Joint between a lift-out dust bin and the suction duct behind it, in a robot vacuum.
- The bin's outlet is 54 mm wide and 8.6 high, with corners of radius 2. The wall round it is flat for at least 4 mm below the opening, and further on the other sides.
- The duct's mouth is 55 mm wide and 10 high, in a nearly flat upright face. Its upper edge is level with the outlet's, and its lower edge lies 1.4 mm below the outlet's.
- With the bin seated, 2.8 mm lie between the two faces.
- The bin is dropped in and lifted out from above every few days, so one face slides past the other. Ribs in front push the bin back only over the last part of its way.
- Suction about 1 kPa; a leak costs cleaning power. Dry dust.
- Yearly need: 100,000.

Sliding is the main threat here, so the seal has to be soft, wide and well stuck down. I cut it from 4 mm foam. In the 2.8 mm gap it is squeezed by 1.2 mm or 30 %, which seals against 1 kPa and takes up the bin's play, yet lets the bin drop home under a light push.

The opening repeats the outlet, 54 x 8.6 mm with 2 mm corners. The band is 4 mm wide all round, the most that the flat wall below the outlet allows, and as wide as it is thick, so that it shears a little during sliding but does not fold. Along the bottom, where the duct's mouth reaches 1.4 mm lower than the outlet, 2.6 mm of the band bear on the duct's side, which is still enough for 1 kPa. Outside, 6 mm corners leave no points to peel.

It is glued to the bin, where the owner sees it and can wipe it, and where a worn one is easily replaced. A steel-rule die makes it from sheet.

CAD program (build123d, mm):

```python
"""Outlet seal, lying flat about the middle of the outlet: x runs along the outlet's height, y along its width, z through the foam."""

from build123d import *

DRAFT = 1
OUTLET_Y, OUTLET_Z, SEAL_W = 27, (23.4, 32), 4


def oblong(x0, x1, y0, y1, r=0):
    return polygon([(x0, y0), (x1, y0), (x1, y1), (x0, y1)], r)


def centred(length, width, r=0, at=(0, 0)):
    return oblong(at[0] - length / 2, at[0] + length / 2, at[1] - width / 2, at[1] + width / 2, r)


def polygon(points, r=0):
    with BuildSketch() as outline:
        Polygon(*points, align=None)
        if r:
            fillet(outline.vertices(), r)
    return outline.sketch


def drafted(outline, z0, z1, draft=DRAFT):
    """The outline at z0, narrowing toward z1."""
    face = outline.face() if outline.face().normal_at().Z > 0 else -outline.face()
    rise = Vector(0, 0, abs(z1 - z0))
    body = Solid.extrude_taper(face, rise, draft) if draft else Solid.extrude(face, rise)
    return (body if z1 > z0 else body.mirror(Plane.XY)).moved(Location((0, 0, z0)))


def raise_up(outlines, z0, z1, draft=DRAFT, mode=Mode.ADD):
    """One outline, or a list of them."""
    add([drafted(outline, z0, z1, draft) for outline in (outlines if isinstance(outlines, list) else [outlines])], mode=mode)


def pocket(outlines, z0, z1, draft=DRAFT):
    raise_up(outlines, z0, z1, draft, Mode.SUBTRACT)


length = OUTLET_Z[1] - OUTLET_Z[0]
width = 2 * OUTLET_Y
thickness = 4

with BuildPart() as seal:
    raise_up(centred(length + 2 * SEAL_W, width + 2 * SEAL_W, 2 + SEAL_W), 0, thickness, 0)
    pocket(centred(length, width, 2), 0, thickness, 0)

result = seal.part
```
